All stations on this servo motor shaft count back from the flange face, and 1,500 are needed a year. Ahead of the face it offers an 11 k6 x 23 end with a 4 x 4 x 14 key and an M4 thread; behind it sit a 15 mm bearing from 7 to 16 with a 0.5 mm shim and a 15 x 1 circlip in front, a shrunk-on rotor of 20 mm bore from 63 to 157 with a 20 x 1.2 circlip behind, a 12 mm bearing from 161 to 169, and a spacer and resolver rotor of 10 mm bore that end at 190.15 and are clamped by an M4 screw. It turns at 4,000 rpm, carries 7.8 N m peak in both directions, and takes 200 N across at 13 mm in front of the face and 70 N along.

The rotor needs the thickest seat and both ends get thinner, so every part slides on from its own end. A collar of 24 x 4 mm in front of 63 stops the rotor. Shoulders of 19 and 16 mm stop the bearings and stay below their inner rings' edges.

C45 bar is turned from both ends and its seats are ground between centres. It is strong enough: taking only the 8.5 mm under the keyway, less the 4 mm centre hole, 7.8 N m makes about 68 MPa. The belt adds 20 MPa of bending at the flange face.

The rotor's seat is 20.04 mm for the shrink fit, the bearings' seats 15.005 and 12.005 mm. The resolver's seat is 9.98 mm, so its parts slide on by hand. It ends 0.5 mm short of the resolver rotor's rear face, so the screw presses on the resolver and not on the shaft. The keyway is 3.98 wide, which holds the key tight when the torque reverses.

The part in build123d (millimetres):

```python
"""Shaft. z = 0 is the flange face and +z points to the drive end, so stations behind the face lie at minus z."""

from math import hypot
from build123d import *

FRONT_L = 64
TUBE_L = 92
EDGE = 0.3
LAMINATION_T, LAMINATIONS = 0.5, 160
STACK_L = LAMINATION_T * LAMINATIONS
STACK_INSET = (TUBE_L - STACK_L) / 2
CORE_BORE = 20
CORE_SHRINK = 0.04
RING_W = 7
ROTOR_CLIP_GROOVE, ROTOR_CLIP_T, ROTOR_CLIP_PLAY, ROTOR_CLIP_LAND = 19, 1.2, 0.2, 1.5  # DIN 471 20 x 1.2, behind the rear balance ring
FRONT_BEARING = (15, 32, 9, 20.4)  # 6002-2RS C3, fixed
REAR_BEARING = (12, 28, 8, 17.1)  # 6001-2RS C3, floating
SEAT_TIGHT = 0.005  # the middle of k5 under the bearings, which keep 0.01 of their C3 clearance; within k6 at the shaft end
SHAFT_CLIP_GROOVE, SHAFT_CLIP_T = 14.3, 1  # DIN 471 15 x 1
END_SHIM_T = 0.5
CLIP_PLAY = 0.1
REAR_BEARING_AT = 5
WALL_REAR = 22
RESOLVER_L = 16
RESOLVER_FLANGE = 4
RESOLVER_BORE = 10
SLIP = 0.02
RESOLVER_PROUD = 0.15  # the resolver stator's own flange stands this far proud of the rear housing's wall
RESOLVER_AT = WALL_REAR + RESOLVER_PROUD - RESOLVER_FLANGE
FRONT_BEARING_AT = 7
FRONT_BEARING_END = FRONT_BEARING_AT + FRONT_BEARING[2]
SHAFT_CLIP_END = FRONT_BEARING_AT - END_SHIM_T
STACK_AT = FRONT_L + STACK_INSET
STACK_END = STACK_AT + STACK_L
REAR_AT = FRONT_L + TUBE_L
REAR_SEAT_AT = REAR_AT + REAR_BEARING_AT
REAR_SEAT_END = REAR_SEAT_AT + REAR_BEARING[2]
RESOLVER_END = REAR_AT + RESOLVER_AT + RESOLVER_L
ROTOR_CLIP_AT = STACK_END + RING_W + ROTOR_CLIP_PLAY
ROTOR_CLIP_END = ROTOR_CLIP_AT + ROTOR_CLIP_T + CLIP_PLAY
SHAFT_END_D, SHAFT_END_L = 11, 23
KEY_W, KEY_L, KEY_AT = 4, 14, 13
KEYWAY_W, KEYWAY_DEPTH = 3.98, 2.5
CENTRE_D = 4
CENTRE_DRILL_L = 13
SHAFT_BODY_D, COLLAR_D, COLLAR_W, REAR_SHOULDER_D = 19, 24, 4, 16
DRAW = 0.5  # the last two seats end this short of what is clamped on them
SHAFT_STEPS = [  # diameter, and the station at which it ends
    (SHAFT_END_D + SEAT_TIGHT, 0),
    (FRONT_BEARING[0] + SEAT_TIGHT, FRONT_BEARING_END),
    (SHAFT_BODY_D, STACK_AT - RING_W - COLLAR_W),
    (COLLAR_D, STACK_AT - RING_W),
    (CORE_BORE + CORE_SHRINK, ROTOR_CLIP_END + ROTOR_CLIP_LAND),
    (REAR_SHOULDER_D, REAR_SEAT_AT),
    (REAR_BEARING[0] + SEAT_TIGHT, REAR_SEAT_END - DRAW),
    (RESOLVER_BORE - SLIP, RESOLVER_END - DRAW),
]


def half_section(points, rounds=(), radius=0):
    """A closed outline of (r, z) to revolve about z; the corners listed in rounds get the radius."""
    with BuildSketch(Plane.XZ) as section:
        Polygon(*points, align=None)
        if rounds:
            fillet([v for v in section.vertices() if any(hypot(v.X - points[k][0], v.Y - points[k][1]) < 1e-6 for k in rounds)], radius)
    return section.sketch


def shaft_outline():
    """(r, z) along the shaft from its drive end; every seat begins with a lead-in."""
    points, z, before = [], SHAFT_END_L, 0
    for (d, end), (after, _) in zip(SHAFT_STEPS, [*SHAFT_STEPS[1:], (0, 0)]):
        points += [(d / 2 - EDGE, z), (d / 2, z - EDGE)] if d > before else [(d / 2, z)]
        points += [(d / 2, EDGE - end), (d / 2 - EDGE, -end)] if d > after else [(d / 2, -end)]
        z, before = -end, d
    return points


tail = -SHAFT_STEPS[-1][1]
with BuildPart() as shaft:
    revolve(half_section([(0, SHAFT_END_L), *shaft_outline(), (0, tail)]))
    # Circlip grooves
    for behind, root, clip in ((SHAFT_CLIP_END + CLIP_PLAY, SHAFT_CLIP_GROOVE, SHAFT_CLIP_T), (ROTOR_CLIP_END, ROTOR_CLIP_GROOVE, ROTOR_CLIP_T)):
        with BuildSketch(Plane.XY.offset(-behind)):
            Circle(COLLAR_D / 2)
            Circle(root / 2, mode=Mode.SUBTRACT)
        extrude(amount=clip + CLIP_PLAY, mode=Mode.SUBTRACT)
    with BuildSketch(Plane.XZ.offset(KEYWAY_DEPTH - SHAFT_END_D / 2)):
        with Locations((0, KEY_AT)):
            SlotOverall(KEY_L, KEYWAY_W, rotation=90)
    extrude(amount=-KEY_W, mode=Mode.SUBTRACT)
    with Locations(Plane.XY.offset(SHAFT_END_L), Plane((0, 0, tail), z_dir=(0, 0, -1))):
        CounterSinkHole(CENTRE_D / 2, CENTRE_D / 2 + EDGE, CENTRE_DRILL_L, 60)

result = shaft.part
```
